Three plastic lamp housings stand on each other, threaded on an upright 16 mm tube between two steel carriers. One boss goes at each end of the stack, and the same part must serve both ends.

From the tube's axis and the housing's end face:
- The lower carrier is 15 mm away, the upper one 19 mm.
- At the top, a wave spring, 35 mm outside and 27 mm inside, works at 11 mm length between boss and carrier and presses with 56 N.
- A foam ring round the tube, 26 mm across and 2.5 mm thick, seals the roof when squeezed by about a third.
- The roof has two pegs, 5.8 mm across and 3 mm high, 25 mm to each side.
- A 6 mm grooved pin at one of these places is pressed into the boss and keys it to the carrier. At the bottom, where the housing has holes instead of pegs, the pin also reaches 5 mm into the housing.
- A capped collar on the roof comes within 44 mm of the axis.

The stack weighs 5 kg. Rain reaches the top and must drain away. 320 a year, -20 to 65 °C.

Black acetal rod, turned, fits the job: it does not rust, it is kind to the housing, and it holds a pressed pin. The load is only 49 + 56 = 105 N.

The boss is 15 mm high, to fill the lower gap. At the top this leaves 4 mm of float. A pocket of 36 mm diameter, 7 mm deep, then gives the spring its 7 + 4 = 11 mm. On the other face a 27 mm recess, 1.6 mm deep, squeezes the foam ring by 36%.

The outside is 76 mm, which stays 6 mm clear of the capped collar. The bore is 16.5 mm, so the boss slides on the tube.

Two 5.9 mm through holes at ±25 mm accept the pegs from one side and grip the 6 mm pin from the other. In the lower boss the pin goes right through, into the housing. A 4 mm side hole, starting 0.3 mm above the pocket's floor, drains it. All three are drilled in a jig.

CAD program (FreeCAD, mm):

```python
"""End boss."""

import FreeCAD as App
import Part
from FreeCAD import Vector

GASKET_GAP = 1.6
STACK_TUBE_D = 16
PEG_X = 25
PEG_D = 6
BOSS_D, BOSS_H = 76, 15
BOSS_BORE, PEG_HOLE, BOSS_POCKET = STACK_TUBE_D + 0.5, PEG_D - 0.1, (36, 7)
BOSS_DRAIN = 4
STACK_SEAL = 26


def turned(*corners):
    """A body of revolution about z from its half section (radius, z)."""
    points = [Vector(r, 0, z) for r, z in corners]
    face = Part.Face(Part.makePolygon(points + points[:1]))
    return face.revolve(Vector(0, 0, 0), Vector(0, 0, 1), 360)


BOSS_DRAIN_Z = BOSS_H - BOSS_POCKET[1] + BOSS_DRAIN / 2 + 0.3


def end_boss_blank():
    """In the upper boss the pocket takes the stack's spring, and the recess its seal; the lower boss lies the other way up."""
    bore, outside, pocket, floor, recess = BOSS_BORE / 2, BOSS_D / 2, BOSS_POCKET[0] / 2, BOSS_H - BOSS_POCKET[1], STACK_SEAL / 2 + 0.5
    return turned((bore, GASKET_GAP), (recess, GASKET_GAP), (recess, 0.5), (recess + 0.5, 0), (outside - 1, 0), (outside, 1), (outside, BOSS_H - 1), (outside - 1, BOSS_H),
                  (pocket + 0.5, BOSS_H), (pocket, BOSS_H - 0.5), (pocket, floor), (bore, floor))


boss = end_boss_blank()
for x in (-PEG_X, PEG_X):
    boss = boss.cut(Part.makeCylinder(PEG_HOLE / 2, BOSS_H, Vector(x, 0, 0)))
boss = boss.cut(Part.makeCylinder(BOSS_DRAIN / 2, BOSS_D, Vector(0, 0, BOSS_DRAIN_Z), Vector(0, 1, 0)))  # drains the pocket, toward +Y

result = boss
Part.show(result)
```
